Five leads drop from the electronics shelf of an enclosed mill to the space under its deck, through the chip-filled work chamber. Close off the rear right corner round them. Yearly need: 450.

Datum: machine centre, y rear, z up from the bench.
- The rear wall's front face is at y = 250; the right upright's inner face is at x = 259.
- The deck's top is at z = 85.4 and the shelf's underside at z = 238.8.
- Both have a 30 mm grommet hole at x 239, y 226; the grommets' lips are 33 mm across and stand 1.5 mm proud of deck and shelf.
- The moving bed passes with its edge at x = 215, as far back as y = 245.
- The rear wall has two M3 clearance holes at x 228, z 110 and 215, reached from behind.

There is no load beyond chips and a brush when the chamber is swept. The leads must not meet a sharp edge.

Wall and upright already give two sides of the duct, so a sheet with two folds makes the rest. It is 1.21 mm DC01 steel, laser-cut and powder coated, which also covers the cut edges.

The side panel stands at x = 218, 3 mm clear of the bed. The front panel, at y = 205, runs to 0.5 mm from the upright. Inside, that leaves about 40 x 43 mm round the 33 mm grommets.

The third leg is a 16 mm flange on the rear wall, folded inward so that no ledge collects chips. Two M3 clinch nuts in it take screws from behind, since nobody could reach inside.

It stands 0.3 mm above the deck and ends 1.8 mm under the shelf. Pushed straight back it would catch the deck grommet's lip by 1.2 mm, so it is slid in from the left: its open side then passes round both grommets without forcing.

The part in CadQuery (millimetres):

```python
"""Cable duct."""

import cadquery as cq

STEEL_T = 1.21
CLINCH = {3: (4.2, 6.3, 1.5), 4: (5.4, 7.9, 2)}   # a clinch nut's hole, and its body's width and height
FOOT_H = 20
BASE_T = 12
BASE_REAR = 250
BASE_TOP = FOOT_H + BASE_T
DECK_Z = BASE_TOP + 50
DECK_T = 3.42
DECK_TOP = DECK_Z + DECK_T
UPRIGHT_X = 259
PROFILE_W = 110
STRIP_T = 7
BEAM_Z = 302
BEAM_UNDER = BEAM_Z - PROFILE_W / 2 - STRIP_T
SHELF_TOP = BEAM_UNDER
DUCT_X = 218
DUCT_Y = 205

bottom, top = DECK_TOP + 0.3, SHELF_TOP - 3

# The bent sheet's section. Inside radii are STEEL_T
part = (
    cq.Workplane("XY", origin=(0, 0, bottom))
    .moveTo(DUCT_X + 16, BASE_REAR)
    .lineTo(DUCT_X + 2 * STEEL_T, BASE_REAR)
    .tangentArcPoint((DUCT_X, BASE_REAR - 2 * STEEL_T), relative=False)
    .lineTo(DUCT_X, DUCT_Y + 2 * STEEL_T)
    .tangentArcPoint((DUCT_X + 2 * STEEL_T, DUCT_Y), relative=False)
    .lineTo(UPRIGHT_X - 0.5, DUCT_Y)
    .lineTo(UPRIGHT_X - 0.5, DUCT_Y + STEEL_T)
    .lineTo(DUCT_X + 2 * STEEL_T, DUCT_Y + STEEL_T)
    .tangentArcPoint((DUCT_X + STEEL_T, DUCT_Y + 2 * STEEL_T), relative=False)
    .lineTo(DUCT_X + STEEL_T, BASE_REAR - 2 * STEEL_T)
    .tangentArcPoint((DUCT_X + 2 * STEEL_T, BASE_REAR - STEEL_T), relative=False)
    .lineTo(DUCT_X + 16, BASE_REAR - STEEL_T)
    .close()
    .extrude(top - bottom)
)

# Clinch nut holes in the rear flange
holes = (
    cq.Workplane("XZ", origin=(0, BASE_REAR, 0))
    .pushPoints([(DUCT_X + 10, z) for z in (110, 215)])
    .circle(CLINCH[3][0] / 2)
    .extrude(STEEL_T)
)

result = part.cut(holes)
```
